Each M6 bolt that clamps a laminated steel yoke must be kept from touching the sheets, or it would short them together.

- Bolt diameter 6 mm. Holes: 8.3 mm through the yoke, 8.5 mm through the frame plates on both sides.
- The clamped stack is 74 mm between the washers' inner faces and varies by 0.25 mm. The outermost plate on each side is at least 2.5 mm thick.
- All clamping force must go into the stack, none into this part.
- The bolt must not touch the outer plates' holes either.
- Voltage is under 1 V, but the part sees 100 Hz vibration and 130 °C, and the finished unit is varnished.
- Quantity: 60,000 a year.

Only about 1 mm of radius is free between bolt and yoke, so the wall must be thin and still survive assembly. Filament-wound glass tube does that at 130 °C. It is stock, and only needs sawing.

The tube is 8 mm outside with a 0.8 mm wall. Its 6.4 mm bore passes the bolt with 0.4 mm of play, and it slides into the yoke's 8.3 mm hole with 0.3 mm.

Length is 72 mm, 2 mm less than the stack. Even a stack 0.25 mm thin clamps before the washers reach the tube. If the tube slides to one end, the uncovered 2 mm lies inside an outer plate and never at the sheets. There the tube still centres the bolt: with all play to one side, about 0.8 mm of air remains to the 8.5 mm hole.

The model, in CadQuery:

```python
"""Bolt tube."""

import cadquery as cq

STACK = 65
TIE_T = 1.5
CLAMP_IN = STACK / 2 + TIE_T
BAR_T = 3
CLAMP_OUT = CLAMP_IN + BAR_T  # half of the 74 mm between the washers
TUBE_D, TUBE_WALL, TUBE_L = 8, 0.8, 2 * CLAMP_OUT - 2  # tubes keep the bolts off the sheets, and end short of the washers
outside = TUBE_D
bore = TUBE_D - 2 * TUBE_WALL
height = TUBE_L

result = cq.Workplane("XY").circle(outside / 2).circle(bore / 2).extrude(height)
```
